A hand key or a solenoid turns the selector of a transfer switch. This shaft carries the selector's wheels and takes the key's torque to them.

Heights are from the rear face of the stack of wheels.

- Wheels: stacked from 0 to 40 mm, each with a square hole of at least 5.5 mm and corner radii of 0.7 mm. They slide on from the rear end, and must stay in step in any of four positions.
- A DIN 6799 clip, 0.7 mm thick, for a 4 mm groove, holds the stack from behind.
- Key coupling: turns round the front end in a bore of 18.4 mm, up to height 44.7. It has four dogs, with flats 6.75 mm from the axis. They must meet the shaft after 25° of free turn either way.
- The housing's floor lies at −2.8.
- Torque: 8 N m from the key.
- 20,000 a year.

A long thin shank under a wide head is a bolt's shape, so it is headed from 23MnB4 bolt steel. It is then quenched, tempered to 36 HRC and nickel plated.

The shank is a square of 5.45 mm, which leaves at least 0.05 mm in the wheels, and any of its four positions fits. At 8 N m its shear stress is 8,000 / (0.208 x 5.45³) = about 240 MPa, less than half of what this temper bears. Its corners are turned to 6.9 mm across, so they stay clear of the radii in the holes.

The head is a 13.5 mm square, 4.5 mm thick. Its flats lie 6.75 mm from the axis and meet the dogs face to face after 25°. The corners are trimmed to 18 mm to turn in the coupling's bore.

At the rear the shank tapers to a round tip of 5 mm with a rolled groove for the clip. It ends at −2.4, 0.4 mm above the floor. The groove lies outside the torque's path.

As drawn, the head meets the shank in a sharp corner. All of the key's torque passes there, and the quench can start a crack in it. Before the shaft is made, this corner needs a radius of 0.3 mm, and the front wheel's hole a chamfer of 0.4 mm to clear it.

The part in OpenSCAD (millimetres):

```openscad
// Selector shaft. Z points toward the head; height 0 of the brief, the rear face of the stack of wheels, lies at z = 8 (HUB_Z).

$fn = 96;

SHAFT_HEAD = 13.5;
SHAFT_HEAD_D = 18;
SHAFT_HEAD_Z = [48, 52.5];
SHAFT_SQUARE = 5.5;
SHAFT_CORNERS = 6.9;
SHAFT_PLAY = 0.05;
SQUARE_Z = 10;
SHAFT_TIP = [5, 5.6];
HUB_D = 11;
HUB_Z = 8;
SHAFT_GROOVE_D = 4;
SHAFT_GROOVE_Z = [6.8, 7.55];

eps = 0.01;

flats = SHAFT_SQUARE - SHAFT_PLAY;
neck = SHAFT_HEAD_Z[0];


// Straight extrusion between two heights.
module prism(start, end) {
    translate([0, 0, start])
        linear_extrude(end - start)
            children();
}

// A profile of (radius, z) revolved about Z.
module shank() {
    tip_r = SHAFT_TIP[0] / 2;
    tip = SHAFT_TIP[1];
    r = SHAFT_CORNERS / 2;

    rotate_extrude()
        polygon([
            [0, tip],
            [tip_r - 0.3, tip],
            [tip_r, tip + 0.3],
            [tip_r, HUB_Z],
            [r, SQUARE_Z],
            [r, neck + eps],
            [0, neck + eps]
        ]);
}

module groove() {
    prism(SHAFT_GROOVE_Z[0], SHAFT_GROOVE_Z[1])
        difference() {
            circle(d = HUB_D);
            circle(d = SHAFT_GROOVE_D);
        }
}

module head() {
    prism(SHAFT_HEAD_Z[0], SHAFT_HEAD_Z[1])
        intersection() {
            square(SHAFT_HEAD, center = true);
            circle(d = SHAFT_HEAD_D);
        }
}

module shaft() {
    difference() {
        intersection() {
            shank();
            prism(0, neck + 1)
                square(flats, center = true);
        }
        groove();
    }
    head();
}

shaft();
```
